- Function: the rear support of a robot's shoulder yoke. It steadies the arm on an idler bearing, opposite the drive.
- Datum: the bearing's axis, on the face towards the drive; y up, so the arm hangs to −y.
- Bearing: 25 x 37 x 7 mm, already on its shaft; the part is pushed over it from outside and must keep it from passing through.
- Yoke base: its end face lies against the datum face from y −70 to −80, 64 mm wide, with M4 threads at x ±24, y −75.
- A 3 mm cable leaves the shaft's centre, runs down outside this part, and enters a 5.2 mm hole in the yoke base at x 0, y −74.3.
- Rear cover: M3 screws at x ±18, y −45. Its inside is 67 mm wide and ends at y −81.
- Load: 600 N across the bearing with a full tote. Drive torque goes through the other leg.
- 80 a year.

Everything here lies in one plane, so the part is cut by laser from 7.94 mm 7075 plate; the bearing seat and holes are milled, and it is anodised.

The bearing sets the thickness. Its seat is 7 mm deep, which leaves a lip of just under 1 mm, bored to 34.5 mm, that stops the outer ring. A thinner stock plate would have no lip.

The outline is a 32 mm radius round the bearing, running down 64 mm wide to the yoke base. That matches the base and clears the cover's inside by 1.5 mm a side.

A slot 16 mm wide, open at the bottom, lets the cable turn in to its hole. It can be laid in from the edge. The two remaining legs still have 48 x 7.94 mm of section, so 600 N along them gives under 2 MPa.

Two M4 screws hold the plate. At 4 kN of clamping each and friction of 0.15 they resist 1.2 kN, twice the load.

CAD program (FreeCAD, mm):

```python
"""Yoke plate. The yoke's idler leg, drawn flat with its inner face up: z = 0 is the outer face, and the datum face towards the drive is at z = 7.94."""

import FreeCAD as App
import Part
from FreeCAD import Vector

TIGHT = 0.01  # interference of a bearing's ring
LEAD = 0.4  # lead-in chamfer
CLEAR = {2: 2.4, 2.5: 2.9, 3: 3.4, 4: 4.5, 5: 5.5, 6: 6.6, 8: 9}  # clearance holes


def bores(part, face, points, diameter, depth):
    """Round holes that go down from a face."""
    for x, y in points:
        part = part.cut(Part.makeCylinder(diameter / 2, depth, Vector(x, y, face - depth)))
    return part


def seat(part, face, diameter, depth, at=(0, 0)):
    """A bore that centres something, with its lead-in."""
    part = bores(part, face, [at], diameter, depth)
    return part.cut(Part.makeCone(diameter / 2, diameter / 2 + LEAD, LEAD, Vector(*at, face - LEAD)))


IDLER = (25, 37, 7)  # bore, outer diameter and width of the idler bearing


def idler_holes(part, face, idler, thickness):
    """Seat of an idler bearing, with a lip behind it."""
    part = seat(part, face, idler[1] - TIGHT, idler[2])
    return bores(part, face, [(0, 0)], idler[1] - 2.5, thickness)


def both(*spots):
    """Points (z, x) on both sides of the middle."""
    return [(z, s * x) for z, x in spots for s in (-1, 1)]


PLATE_8 = 7.94
YOKE_HALF = 32
YOKE_BASE = (-80, -70)
YOKE_MOUNTS = both((-45, 18))
YOKE_SCREWS = both((-75, 24))


def yoke_leg(half, low):
    right, left = Vector(half, 0, 0), Vector(-half, 0, 0)
    arc = Part.Arc(right, Vector(0, half, 0), left).toShape()
    sides = Part.makePolygon([left, Vector(-half, low, 0), Vector(half, low, 0), right])
    return Part.Face(Part.Wire([arc] + sides.Edges))


plate = yoke_leg(YOKE_HALF, YOKE_BASE[0]).extrude(Vector(0, 0, PLATE_8))

slot = Part.makeBox(16, -30 - YOKE_BASE[0], PLATE_8, Vector(-8, YOKE_BASE[0], 0))
corners = [e for e in slot.Edges if e.BoundBox.ZLength > 1 and e.CenterOfMass.y > -31]
plate = plate.cut(slot.makeFillet(4, corners))

plate = idler_holes(plate, PLATE_8, IDLER, PLATE_8)
plate = bores(plate, PLATE_8, [(x, z) for z, x in YOKE_SCREWS], CLEAR[4], PLATE_8)
plate = bores(plate, PLATE_8, [(x, z) for z, x in YOKE_MOUNTS], 3, PLATE_8)

result = plate
Part.show(result)
```
